All lines from a robot's controller plug in at the back of its base, and this part carries the plugs. Measure y from the middle plane and z from the floor. The base's rear face is 126 mm wide. It has a window 96 wide from z 24 to 96, and M4 threads at y ±55, z 34 and 94. A cable duct begins at z 103.5.

To be fitted:
- a power plug: body Ø32, four M3 screws on a 31.75 square
- two D-sub connectors: cut-out 27.4 x 11.4, M3 jack posts 33.3 apart
- air unions: two M11 x 0.75, two M9 x 0.75
- a battery board 48 x 76, with M3 screws on 38 x 66, and an M4 earth stud, both inside the base

Board and plugs must come out together for service. There is no room for nuts behind the connectors. Dry, dusty hall; 400 a year.

Plugs and board have to come out as one, so a single sheet forms both the panel and a shelf behind it. Laser-cut steel with one bend does this without tooling, and zinc protects it.

The sheet is 3.04 mm thick because the connectors screw straight into it: that gives six turns of M3 and four of the 0.75 mm pitch unions. The upright part, 120 x 81 mm, covers the window except for narrow gaps under and beside the shelf, where dust would enter. The hall is dusty, so soft foam strip, 8 mm wide and 7 mm thick, closes them. Before the panel is fitted, the strip is stuck across the shelf's underside close behind the bend, and to both sides of the window from z 24 to 40, where it stands 1 mm out of the base's rear face so that the panel presses on it. It fills the 3 mm between shelf and window below, and the 6 mm at each side, where it stands behind the gaps beside the bend, which end at z 35. The piece under the shelf is held up with a ruler as it enters the window.

The shelf is 84 mm wide, so it passes the 96 mm window with 6 mm on each side. It reaches 104 mm in and carries the board on four standoffs pressed into Ø4.2 holes, with the earth stud beside it. A 3 mm gap on each side of the bend keeps the panel's lower corners flat against the base. The threads and the shelf's holes are made in a jig after bending.

CAD program (CadQuery, mm):

```python
"""Connector panel. Its inner face lies at x = 0; the shelf reaches into the base."""

import math
import cadquery as cq


def polar(radius, angle, centre=(0, 0)):
    return centre[0] + radius * math.cos(math.radians(angle)), centre[1] + radius * math.sin(math.radians(angle))


def circle_of(diameter, count, start=0, centre=(0, 0)):
    return [polar(diameter / 2, start + 360 * k / count, centre) for k in range(count)]


def both_sides(*points):
    return [(x, side * y) for x, y in points for side in (-1, 1)]


def shifted(points, x, y=0):
    return [(p[0] + x, p[1] + y) for p in points]


CLEAR = {3: 3.4, 4: 4.5, 5: 5.5, 6: 6.6, 8: 9, 10: 11, 12: 14}
THICK = 3.04
FOOT_X0 = -170
PANEL_T, PANEL_W, PANEL_Z0, PANEL_Z1, SHELF_W, SHELF_L, SHELF_Z = THICK, 120, 21, 102, 84, 104, 27
PANEL_SCREWS = [(y, z) for z in (34, 94) for y in (-55, 55)]
POWER_AT = (24, 60)
POWER_D = 32
POWER_SCREWS = circle_of(44.9, 4, 45, POWER_AT)
ENCODER_AT, USER_AT, DSUB_CUTOUT, DSUB_R, DSUB_SCREWS = (-24, 70), (-24, 52), (27.4, 11.4), 1.5, [(-16.65, 0), (16.65, 0)]  # D-sub, shell A
AIR_THREAD = {6: 11, 4: 9}
PANEL_AIR = {6: [(-33, 89), (33, 89)], 4: [(-11, 89), (11, 89)]}
BOARD_X = -96
STANDOFF_D = 4.2
BOARD_SCREWS = both_sides((-19, 33), (19, 33))
SHELF_EARTH = (-138, -28)


def panel_threads():
    """Place and size of each tapped hole in the connector panel."""
    small = [*POWER_SCREWS, *shifted(DSUB_SCREWS, *ENCODER_AT), *shifted(DSUB_SCREWS, *USER_AT)]
    return [(small, 3)] + [(places, AIR_THREAD[tube]) for tube, places in PANEL_AIR.items()]


bend = 2 * PANEL_T

# The upright part, with a relief on each side of the shelf's bend
root, ear = SHELF_Z + bend + 2, SHELF_W / 2 + 3
panel = (
    cq.Workplane("YZ", origin=(-PANEL_T, 0, 0))
    .polyline([
        (ear, root), (ear, PANEL_Z0), (PANEL_W / 2, PANEL_Z0), (PANEL_W / 2, PANEL_Z1),
        (-PANEL_W / 2, PANEL_Z1), (-PANEL_W / 2, PANEL_Z0), (-ear, PANEL_Z0), (-ear, root),
    ])
    .close()
    .extrude(PANEL_T)
    .edges(cq.selectors.BoxSelector((-PANEL_T - 1, -ear - 1, PANEL_Z0 - 1), (1, ear + 1, PANEL_Z0 + 1)))
    .fillet(1)
    .edges("|X and (<Y or >Y)")
    .fillet(3)
)
panel = panel.pushPoints(PANEL_SCREWS).circle(CLEAR[4] / 2).cutBlind(PANEL_T)
panel = panel.pushPoints([POWER_AT]).circle((POWER_D + 0.5) / 2).cutBlind(PANEL_T)
for places, size in panel_threads():
    panel = panel.pushPoints(places).circle(size / 2).cutBlind(PANEL_T)
for at in (ENCODER_AT, USER_AT):
    cutout = (
        cq.Workplane("YZ", origin=(-PANEL_T, 0, 0))
        .center(*at)
        .rect(*DSUB_CUTOUT)
        .extrude(PANEL_T)
        .edges("|X")
        .fillet(DSUB_R)
    )
    panel = panel.cut(cutout)

shelf = (
    cq.Workplane("XZ")
    .moveTo(SHELF_L, SHELF_Z)
    .lineTo(SHELF_L, SHELF_Z + PANEL_T)
    .lineTo(PANEL_T, SHELF_Z + PANEL_T)
    .tangentArcPoint((0, SHELF_Z + bend), relative=False)
    .lineTo(0, root)
    .lineTo(-PANEL_T, root)
    .lineTo(-PANEL_T, SHELF_Z + bend)
    .tangentArcPoint((bend - PANEL_T, SHELF_Z), relative=False)
    .close()
    .extrude(SHELF_W / 2, both=True)  # foam strip, 8 x 7, closes the window under and beside it
)
shelf_holes = (
    cq.Workplane("XY", origin=(0, 0, SHELF_Z))
    .pushPoints(shifted(BOARD_SCREWS, BOARD_X - FOOT_X0))
    .circle(STANDOFF_D / 2)
    .extrude(PANEL_T)
    .pushPoints(shifted([SHELF_EARTH], -FOOT_X0))
    .circle(4 / 2)
    .extrude(PANEL_T)
)

result = panel.union(shelf.cut(shelf_holes))
```
